Inside a robot arm, two belt pulleys must turn together on one upright shaft, passing 3.6 N m at peak while the upper belt pulls sideways with up to 420 N including its tension, and the lower belt pulls less hard to the opposite side. Measured up from the lower pulley's underside, the 72-tooth pulley fills 0 to 11 mm and the 16-tooth pinion 11 to 35 mm, both with 10 mm bores and 3 mm keyways; two 10 x 26 x 8 mm ball bearings sit at 39 to 47 and 51 to 59 mm, with loose 4 mm spacers below each. The casting's floor is 8 mm under the lower pulley, the space is dry and covered, and 600 a year are needed.

Both pulleys overhang the bearings, so bending sets the diameter. The belt pulls at 23 mm and the lower bearing's centre is at 43 mm: 420 N x 20 mm = 8.4 N m, or 86 MPa in a plain 10 mm section. The lower belt pulls the other way and only lowers this, so it is left out of the sum. C45 carries that without hardening.

The shaft is turned with a 16 x 2 mm head that supports the whole stack and stays 6 mm off the floor. The 10 mm part is 58.5 mm long, 0.5 mm short of the upper bearing's face. A washer under an M5 end screw therefore clamps pulleys, spacers and inner rings together instead of bottoming on the shaft.

One milled keyseat, 32 mm long and 1.8 mm deep, serves both pulleys. It ends at 33 mm, before the bearing, where the bending is greatest.

CAD program (CadQuery, mm):

```python
"""Idler shaft."""

import math
import cadquery as cq

LEAD_IN = 0.5
PITCH = {2.5: 0.45, 3: 0.5, 4: 0.7, 5: 0.8, 6: 1, 8: 1.25, 10: 1.5}
DRILL_POINT, DRILL_PAST = 140, 2.5      # degrees; pitches drilled beyond a blind thread
J4_MOTOR_BELT_Z = 272
IDLER_D, IDLER_HEAD, IDLER_BEARING, IDLER_SPACER = 10, (16, 2), (10, 26, 8), 4
IDLER_Z, IDLER_BEARING_Z, IDLER_KEY = J4_MOTOR_BELT_Z - 1, 310, (3, 32, 1)       # key: width, length, start
IDLER_TOP = IDLER_BEARING_Z + 2 * IDLER_BEARING[2] + IDLER_SPACER


def point_of(d):
    return d / 2 / math.tan(math.radians(DRILL_POINT / 2))


def tap(d, depth, z):
    """The cutter for a blind tapped hole, down from height z on the axis."""
    core, drilled = (d - PITCH[d]) / 2, depth + DRILL_PAST * PITCH[d]
    return (
        cq.Workplane("XZ", origin=(0, 0, z))
        .polyline([(0, 0), (d / 2, 0), (d / 2, -depth), (core, -depth), (core, -drilled), (0, -drilled - point_of(2 * core))])
        .close()
        .revolve(360, (0, 0), (0, 1))
    )


IDLER_LENGTH, IDLER_TAP = IDLER_TOP - IDLER_Z - 0.5, 13
KEYSEAT, KEYSEAT_SIZE = 1.8, (IDLER_KEY[1], IDLER_KEY[0] - 0.02)   # DIN 6885 tight seat, 3 P9

head = (
    cq.Workplane("XY")
    .circle(IDLER_HEAD[0] / 2)
    .extrude(-IDLER_HEAD[1])
    .edges("%CIRCLE")
    .chamfer(LEAD_IN)
)
journal = (
    cq.Workplane("XY")
    .circle(IDLER_D / 2)
    .extrude(IDLER_LENGTH)
    .faces(">Z")
    .edges()
    .chamfer(LEAD_IN)
)

key_plane = cq.Plane(
    origin=(IDLER_D / 2 - KEYSEAT, 0, IDLER_KEY[2] + IDLER_KEY[1] / 2),
    xDir=(0, 0, 1),
    normal=(1, 0, 0),
)
keyseat = cq.Workplane(key_plane).slot2D(*KEYSEAT_SIZE).extrude(IDLER_KEY[0])

result = head.union(journal).cut(tap(5, IDLER_TAP, IDLER_LENGTH)).cut(keyseat)
```
